The inner skin of a body socket that carries a prosthetic arm. It lies between the wearer's trunk and a 4 mm rigid frame. Scan and frame outline come as files.

- Places are (bearing, height): 0° flank, 90° front, about the vertical axis x -14, y 170; x points forward, y toward the sound side, heights are z in mm.
- Four electrode sites: (45, 228), (56, 216), (66.5, 238), (77, 215). Each has three 5 mm contact necks, 11 mm apart, upright.
- Touch pad, 20 mm: (-67, 258).
- M4 screw tips end up to 4 mm below the frame's outside: (-61, 279), (-75, 279), (56, 290), (78, 287), (66.5, 198), (83, 246), (81, 271), (-66, 186).
- Strap rivet, 7 mm head: (-73, 48).
- The frame's rear vent wraps circles (x, z, radius): (-89, 249, 4.5), (-72, 245.5, 4.5), (-78, 249.5, 5).
- No hard edge or screw may touch the skin. Daily sweat.
- 25 a year, each different.

Every wearer's trunk differs, so a mould would serve once. I sinter the liner in PA12 from the same scan as the frame and seal it against sweat.

The wall is 1.8 mm, and it follows the frame's inside with 0.15 mm left for adhesive. The edge stands 2 to 12 mm out beyond the frame's, so the skin meets the liner's lip before it meets the frame's rim. The lip is stiff all the same: in PA12 of 1,700 MPa, 1 N on each centimetre of edge bends it by 0.07 mm where it stands 12 mm out, and by less than 0.01 mm where it stands 5 mm out.

Cut square, the free edge and the openings would put hard corners on the skin. Sandpaper hardly reaches into the small holes, so the program gives every opening a 0.8 mm radius on the skin side, which leaves about 1 mm of the wall straight.

The free edge is drawn square. It leaves the sinter grainy and in fine steps, and would have to be sanded even with a drawn radius. So both its corners are sanded by hand to 0.8 mm, all the way round and against a radius gauge, which leaves 0.2 mm of flat between them. Only then is the liner sealed.

The electrode necks pass through 5.8 mm holes, 0.4 mm clear all round, and the touch pad through a 22 mm one. The rivet's head gets an 8 mm hole.

The screw tips get no holes. Blind 6 mm recesses reach 4.5 mm below the frame's outside, 0.5 mm past the longest tip, and leave about 1.4 mm of nylon over the metal. At the vent the liner's opening is 0.5 mm smaller all round, so it covers the frame's cut edge.

The part in CadQuery (millimetres):

```python
"""Liner."""

import math
import cadquery as cq

TORSO_MIDDLE, TORSO_DOME, TORSO_LEAN = (-14, 170), 84, -26
TORSO = [(-12, -120, 105, 40, 300, 2.5, 170), (35, -122, 106, 35, 305, 2.5, 170), (80, -124, 107, 24, 316, 2.5, 170), (120, -128, 104, 17, 323, 2.5, 170),
         (165, -134, 94, 17, 323, 2.5, 170), (205, -137, 80.5, 20, 320, 2.5, 170), (326, -136, 75, 24, 316, 2.5, 170)]
FRAME_WALL, LINER_WALL, LAYER_GAP = 4, 1.8, 0.15
LINER_IN, LINER_RUNS = FRAME_WALL + LAYER_GAP + LINER_WALL, 24
FRAME_LINE = [(-78, 9, 4), (-62, 6, 4), (-46, 22, 3), (-33, 39, 3), (-17, 63, 3), (-3, 75, 3), (14, 62, 3), (27, 38, 3), (42, 14, 3), (60, 6, 4), (78, 9, 4), (84, 45, 5),
              (77, 82, 6), (55, 94, 7), (37, 103, 7), (24, 109, 7), (16, 115, 7), (13, 130, 7), (17, 147, 7), (24, 159, 6), (38, 174, 5), (53, 184, 5), (73, 184, 5),
              (88, 200, 5), (91, 245, 5), (88, 286, 4), (64, 298, 4), (36, 292, 4), (18, 279, 4), (20, 256, 6), (28, 231, 11), (27, 208, 12), (21, 191, 12), (12, 177, 12),
              (4, 166, 12), (-4, 164, 12), (-13, 174, 12), (-15, 200, 10), (-11, 235, 8), (-10, 264, 5), (-16, 282, 3), (-29, 287, 2), (-39, 279, 2), (-47, 273, 2), (-53, 285, 2), (-64, 292, 2), (-82, 287, 4), (-86, 245, 5),
              (-82, 192, 5), (-64, 168, 5), (-42, 160, 6), (-30, 146, 7), (-28, 126, 7), (-37, 108, 7), (-56, 96, 7), (-77, 84, 6), (-84, 45, 5)]
VENT = [(-89, 249, 4.5), (-72, 245.5, 4.5), (-78, 249.5, 5)]  # x, z and radius of its corners
SADDLE_BOLTS = [(-61, 279), (-75, 279), (56, 290), (78, 287)]
PANEL_BOLTS = [(66.5, 198), (83, 246), (81, 271)]
TIP_ROOM = -4.5
SKIN_RADIUS = 0.8  # on the skin side of the openings; both corners of the free edge are sanded to it before sealing
SITES = [(45, 228), (56, 216), (66.5, 238), (77, 215)]  # the four muscle sites
DOME_PITCH = 11
DOME_NECK = 5
SELECTOR_SPOT = (-66, 186)
TOUCH_SPOT = (-67, 258)
TOUCH_D = 20
WEB = 1.5
LOWER_PLANE = (62, 60, 9)
LOWER_STRAP = [(73.5, -18), (95.1, 10, 60), (110.5, 72, 150), (110.5, 125, 35), (42, 222, 50), (-95, 222, 70), (-126, 125, 120), (-126, 55)]
UPRIGHT = cq.Plane((0, 0, 0), (0, 0, 1), (0, 1, 0))


def running(points):
    """The length run at each of the points."""
    run = [0.0]
    for a, b in zip(points, points[1:]):
        run.append(run[-1] + (b - a).Length)
    return run


def section(x, y0, y1, z0, z1, n, mid, spans=12):
    """The outline across X at x: y0 to y1 wide at height mid, z0 to z1 high. n: 2 an ellipse, 3 full, 6 nearly square."""
    y, half, edges = (y0 + y1) / 2, (y1 - y0) / 2, []
    for high in (z1 - mid, z0 - mid):
        turns = [k * math.pi / 400 for k in range(401)]
        rise = [abs(math.sin(t)) ** (2 / n) if 0 < k < 400 else 0 for k, t in enumerate(turns)]
        fine = [cq.Vector(x, y + half * math.copysign(abs(math.cos(t)) ** (2 / n), math.cos(t)), mid + high * r) for t, r in zip(turns, rise)]
        run = running(fine)
        points = [fine[0]]
        for k in range(1, spans):
            s = run[-1] * k / spans
            i = sum(r <= s for r in run) - 1
            points.append(fine[i] + (fine[i + 1] - fine[i]) * ((s - run[i]) / (run[i + 1] - run[i])))
        points.append(fine[-1])
        ways = [cq.Vector(0, 0, way * high).normalized() * (run[-1] / spans) for way in (1, -1)]
        edges.append(cq.Edge.makeSpline(points, tangents=ways, parameters=[float(k) for k in range(spans + 1)], scale=False))
    return cq.Wire.assembleEdges(edges)


def domed(row, depth, lean):
    """Rows that close an end over depth, with its crown moved by lean."""
    x, y0, y1, z0, z1, n, mid = row
    y = (y0 + y1) / 2
    return [(x + depth * (1 - math.sqrt(1 - f * f)), y + (y0 - y) * f + lean * (1 - f), y + (y1 - y) * f + lean * (1 - f), mid + (z0 - mid) * f, mid + (z1 - mid) * f, n, mid)
            for f in (0.12, 0.2, 0.3, 0.4, 0.5, 0.6, 0.7, 0.8, 0.87, 0.93, 0.97, 0.99, 1)]


def even(rows, step):
    """Rows at even steps, on curves that pass through the given ones and never overshoot them."""
    steps = [math.hypot(b[0] - a[0], max(abs(v - u) for u, v in zip(a[1:5], b[1:5]))) for a, b in zip(rows, rows[1:])]
    rates = [[(v - u) / h for u, v in zip(a, b)] for a, b, h in zip(rows, rows[1:], steps)]
    slopes = [rates[0], *([2 * p * q / (p + q) if p * q > 0 else 0 for p, q in zip(a, b)] for a, b in zip(rates, rates[1:])), rates[-1]]
    out, count = [], max(round(sum(steps) / step), 8)
    for i in range(count):
        s, k = i * sum(steps) / (count - 1), 0
        while k < len(steps) - 1 and s > steps[k]:
            s, k = s - steps[k], k + 1
        t, h = s / steps[k], steps[k]
        out.append([(1 + 2 * t) * (1 - t) ** 2 * a + t * (1 - t) ** 2 * h * p + t * t * (3 - 2 * t) * b + t * t * (t - 1) * h * q
                    for a, b, p, q in zip(rows[k], rows[k + 1], slopes[k], slopes[k + 1])])
    return out


def torso(depth=0.0):
    """The wearer's trunk as the frame wraps it, or the layer that lies depth further in."""
    rows = list(TORSO)
    if depth:
        near = [(rows[max(k - 1, 0)], rows[min(k + 1, len(rows) - 1)]) for k in range(len(rows))]
        rows = [(r[0], *(r[i] + depth * math.hypot(1, (b[i] - a[i]) / (b[0] - a[0])) * (1 if i % 2 else -1) for i in range(1, 5)), *r[5:]) for r, (a, b) in zip(rows, near)]
        rows[0] = (rows[0][0] - depth, *rows[0][1:])
        rows[-1] = (rows[-1][0] - depth, *rows[-1][1:])
    rows = rows[:-1] + domed(rows[-1], depth - TORSO_DOME, TORSO_LEAN)[::-1]
    return cq.Solid.makeLoft([section(*r).moved(cq.Location(UPRIGHT)) for r in even(rows, 18)])


TRUNK = torso()


def spot(bearing, height):
    """The plane on the frame's outside at a bearing (0 the flank, 90 the front) and a height: X level, Z outward."""
    start = cq.Vector(TORSO_MIDDLE[0], TORSO_MIDDLE[1], height)
    way = cq.Vector(math.sin(math.radians(bearing)), -math.cos(math.radians(bearing)), 0)
    inside = cq.Edge.makeLine(start, start + way * 300).intersect(TRUNK)
    tip = max(inside.Vertices(), key=lambda v: (v.Center() - start).dot(way))
    point = tip.Center()
    normal = min(TRUNK.Faces(), key=lambda f: f.distance(tip)).normalAt(point)
    return cq.Plane(point, cq.Vector(0, 0, 1).cross(normal), normal)


def trim_line(line):
    """A closed band that stands square on the trunk along a line of (bearing, height, the liner's margin)."""
    planes = [spot(*p[:2]) for p in line]
    points = [p.origin for p in planes]
    outward = [(points[(k + 1) % len(line)] - points[k - 1]).cross(p.zDir).normalized() for k, p in enumerate(planes)]
    points = [q + away * row[2] for q, away, row in zip(points, outward, line)]
    steps = running(points + points[:1])
    rims = [cq.Edge.makeSpline([q + p.zDir * out for q, p in zip(points, planes)], periodic=True, parameters=steps) for out in (-13, 14)]
    return cq.Shell.makeShell([
        cq.Face.makeRuledSurface(*(rim.trim(rim.paramAt(k / LINER_RUNS), rim.paramAt((k + 1) / LINER_RUNS)) for rim in rims))
        for k in range(LINER_RUNS)
    ])


def panel(inner, outer, line):
    """What a trim line encloses of the layer between two depths."""
    return min(torso(outer).cut(torso(inner)).split(trim_line(line)).Solids(), key=lambda s: s.Volume())


def polar(radius, angle, about=(0, 0)):
    return about[0] + radius * math.cos(math.radians(angle)), about[1] + radius * math.sin(math.radians(angle))


def pegs(places, d, z0, z1):
    """Cylinders between two heights at places."""
    peg = cq.Solid.makeCylinder(d / 2, abs(z1 - z0), cq.Vector(0, 0, min(z0, z1)))
    return cq.Compound.makeCompound([peg.moved(place) for place in places])


def banded(plane, circles):
    """The outline that a band wraps round circles (x, y, radius), given anticlockwise."""
    ways = [math.degrees(math.atan2(b[1] - a[1], b[0] - a[0]) - math.acos((a[2] - b[2]) / math.dist(a[:2], b[:2]))) for a, b in zip(circles, circles[1:] + circles[:1])]
    outline = cq.Workplane(plane).moveTo(*polar(circles[0][2], ways[-1], circles[0]))
    for k, (c, come, go) in enumerate(zip(circles, ways[-1:] + ways[:-1], ways)):
        if k:
            outline = outline.lineTo(*polar(c[2], come, c))
        outline = outline.threePointArc(polar(c[2], come + (go - come) % 360 / 2, c), polar(c[2], go, c))
    return outline.close()


def legs(corners):
    """The straight legs of a path through corners (x, y[, radius]) as (start, heading)."""
    headings = [math.degrees(math.atan2(b[1] - a[1], b[0] - a[0])) for a, b in zip(corners, corners[1:])]
    turns = [(b - a + 180) % 360 - 180 for a, b in zip(headings, headings[1:])]
    cuts = [0] + [c[2] * math.tan(math.radians(abs(t)) / 2) for c, t in zip(corners[1:-1], turns)]
    return [(polar(cut, heading, corner), heading) for cut, heading, corner in zip(cuts, headings, corners)]


def strap_plane(y, z, slope):
    return cq.Location((0, y, z), (1, 0, 0), -slope)


def on_strap(corners, leg, along, out=WEB):
    """A place on the outside of a strap, so far along one of its straight legs."""
    start, heading = legs(corners)[leg]
    origin = cq.Vector(*polar(out, heading - 90, polar(along, heading, start)), 0)
    return cq.Location(cq.Plane(origin, cq.Vector(*polar(1, heading), 0), cq.Vector(*polar(1, heading - 90), 0)))


LOWER_LOOP = strap_plane(*LOWER_PLANE)
LOWER_RIVET = on_strap(LOWER_STRAP, 6, 32)


def seat(where):
    return cq.Location(spot(*where))


def nut_seats():
    return [seat(s) for s in (*SADDLE_BOLTS, *PANEL_BOLTS, SELECTOR_SPOT)]


def dome_places():
    return [site * cq.Location((0, k * DOME_PITCH, 0)) for site in map(seat, SITES) for k in (-1, 0, 1)]


def vent(margin):
    return banded("XZ", [(x, z, radius - margin) for x, z, radius in VENT]).extrude(-80)


shell = panel(LINER_IN, FRAME_WALL + LAYER_GAP, FRAME_LINE)
liner = (
    cq.Workplane(obj=shell)
    .cut(vent(0.5))
    .cut(pegs(dome_places(), DOME_NECK + 0.8, -12, 0))
    .cut(pegs([seat(TOUCH_SPOT)], TOUCH_D + 2, -12, 0))
    .cut(pegs(nut_seats(), 6, TIP_ROOM, 0))
    .cut(pegs([LOWER_LOOP * LOWER_RIVET], 8, -3, -22))
)
skin = sorted(liner.faces().vals(), key=lambda f: f.Area())[-2]  # only the face toward the frame is larger
liner = liner.newObject([edge for opening in skin.innerWires() for edge in opening.Edges()]).fillet(SKIN_RADIUS)

result = liner
```
